Two of these pins hang the hoist from the trolley of a 2 t crane, so we need 400 a year. Measure from the beam's mid-plane:
- A hanger plate 15 mm thick sits in the middle, with a 25 mm hole.
- A side plate stands on each side, from 79 to 89 mm out, with a 25 mm hole.
- Loose tubes, 26 mm bore, fill the spaces between.
- On one side a hand wheel's rim sweeps past at 121 mm.

The pin must clamp the whole stack, because that clamping keeps the side plates from leaning. At proof load each pin carries 12.3 kN at the hanger. The trolley's wheels push up through the side plates at up to 62.5 mm from the mid-plane, and the pin takes the resulting bending. It must come undone with hand tools, as the trolley is closed round the beam on site.

Bending is the case to meet. Half of 12.26 kN, acting 62.5 mm out, gives about 383 N·m at the hanger. On a 24.8 mm pin that is 256 MPa. Mild steel would yield, so the pin is turned from 42CrMo4 and zinc-plated.

A head 36 mm across and 8 mm thick bears on one side plate. The shank is 176 mm long against 178 mm over the plates, so it ends 2 mm inside the far face. The nut then squeezes plates, tubes and hanger together, and does not run up against the shoulder.

The M20 thread is 32 mm long and ends 119 mm from the mid-plane. That holds a 3 mm washer and a 24 mm lock nut, and passes the hand wheel's rim with 2 mm to spare. The pin has 0.2 mm of play in the holes, so it can be pushed in by hand.

The same play lets the lock nut drag the pin round, and a plain round head would give a spanner nothing to hold. The pin would then not come undone with hand tools, nor could the nut be tightened reliably. So the head has two flats 30 mm apart, which take the same size of spanner as the nut. Beside each flat, 2.5 mm of the head still bears on the side plate round the hole.

CAD program (CadQuery, mm):

```python
"""Load pin. z runs from the head's outer face, 97 mm from the beam's mid-plane, toward the hand wheel's side."""

import cadquery as cq

CHAMFER = 0.8
SIDE_T = 10
SIDE_Z = 79
LOAD_PIN = [(36, 8), (24.8, 2 * (SIDE_Z + SIDE_T) - 2), (20, 32)]  # M20
HEAD_FLATS = 30  # across flats, as on the M20 nut

head_d, head_h = LOAD_PIN[0]
piece = cq.Workplane("XY").circle(head_d / 2).extrude(head_h)
for d, h in LOAD_PIN[1:]:
    piece = piece.faces(">Z").workplane().circle(d / 2).extrude(h)

# What is cut away beside the flats, where a spanner holds the pin against the lock nut
waste = cq.Workplane("XY").pushPoints([(0, -HEAD_FLATS), (0, HEAD_FLATS)]).rect(head_d, HEAD_FLATS).extrude(head_h)

result = piece.faces("<Z or >Z").edges().chamfer(CHAMFER).cut(waste)
```
